A toothed belt drives each of two brush rollers in a cleaning robot, and lint, water and fingers must be kept out of it. The belt runs on the outside of a flat end plate. The large pulley, 36.2 mm across the belt, sits on the roller's axis; the small one, 14 mm across its flanges, is 66.5 mm away and moves 1 mm either way for tension. Round the large pulley's axis a bearing housing, 35 mm across, stands 6.5 mm out of the plate. The motor behind the small pulley slides in a slot through the plate, 22.3 mm wide and 24.3 mm long; its screw heads, 5.7 mm across, stand 17 mm from its axis, beyond it and on either side. The pulleys end 19 mm from the plate. On the line between them, 28 and 46 mm from the roller's axis, the plate has two 8 mm posts, 12.5 high, with 2.9 mm pilot holes. On one of the drives a tyre turns 26.5 mm from the plate, and a 7.6 mm screw head stands on the plate 25.5 mm along that line and 22 mm beside it. With the brushes down, the floor is 24 mm from the roller's axis. There is no load but handling. At two per robot, the need is 8,000 a year.

The tyre sets the depth. The cover's inside is 21 mm deep, 2 mm beyond the pulleys, and a 1.6 mm wall brings it to 22.6 mm, which leaves 3.9 mm to the rubber. A thin ABS moulding is enough, since nothing loads it.

In outline it follows the belt, with inside radii of 19.6 and 10.4 mm at the two ends. That leaves about 1.5 mm round the large pulley at the plate, 1.2 mm at the belt's outer edge, 17.5 mm out, where the draft has narrowed the cover, and more at the small one, which moves.

At the small end the rim has to close the motor's slot, which reaches 12.2 mm from the motor's middle position. Centred on the small pulley, the rim would reach only 12 mm, and water could get in under it. So I set that end 0.6 mm further out, with its centre 67.1 mm from the roller's axis. The rim covers the slot's end by 0.4 mm and still clears the motor's screw head by 0.5 mm.

Flanges outside the belt would make the cover wider. The posts stand inside the loop, so I sink two wells from the cover's face down to them, between the belt's strands. Each is 11.2 mm across outside and takes a 3.5 mm thread-forming screw, whose head stays below the face and away from the tyre. The walls have 1° of draft, and the whole cover comes out of a plain two-part mould.

The part in CadQuery (millimetres):

```python
"""Belt cover."""

import math
import cadquery as cq

SIDES = (1, -1)
DRAFT = 1
BOSS_D = 8
TAPPING_CLEAR = 3.9
BELT_SPAN = 66.5
COVER_R, COVER_WALL, COVER_DEEP, COVER_BOSS, COVER_SCREWS = (19.2, 10), 1.6, 21, 12.5, (28, 46)  # the belt's cover; its screws stand inside the belt, so far over the roller
COVER_SPAN = BELT_SPAN + 0.6  # the cover's small end stands further out than the pulley, to close the motor's slot


def posts(places, z, d, length, draft=0):
    """Round posts, d across where they start, that widen by the draft as they run up from z."""
    return (
        cq.Workplane("XY", origin=(0, 0, z))
        .pushPoints(places)
        .circle(d / 2)
        .extrude(length, taper=-draft)
    )


def belt_loop(big, small, span=BELT_SPAN):
    """The outline round both pulleys; the roller is at the origin, and the motor along x."""
    lean = math.asin((big - small) / span)
    touch = lambda x, r, s: (x + r * math.sin(lean), s * r * math.cos(lean))
    left, right = SIDES
    return (
        cq.Workplane("XY")
        .moveTo(*touch(0, big, left))
        .threePointArc((-big, 0), touch(0, big, right))
        .lineTo(*touch(span, small, right))
        .threePointArc((span + small, 0), touch(span, small, left))
        .close()
    )


def cover_body(wall):
    """The room in the belt's cover, grown by a wall; z = 0 lies on the drive plate."""
    body = belt_loop(*[r + 0.4 + wall for r in COVER_R], COVER_SPAN).extrude(COVER_DEEP + wall, taper=DRAFT)
    wells = posts(
        [(x, 0) for x in COVER_SCREWS], COVER_BOSS + wall, BOSS_D + 2 * (COVER_WALL - wall), COVER_DEEP, DRAFT
    )  # wells for the screws' heads
    return body.cut(wells)


result = (
    cover_body(COVER_WALL)
    .cut(cover_body(0))
    .cut(posts([(x, 0) for x in COVER_SCREWS], COVER_BOSS, TAPPING_CLEAR, COVER_WALL))
)
```
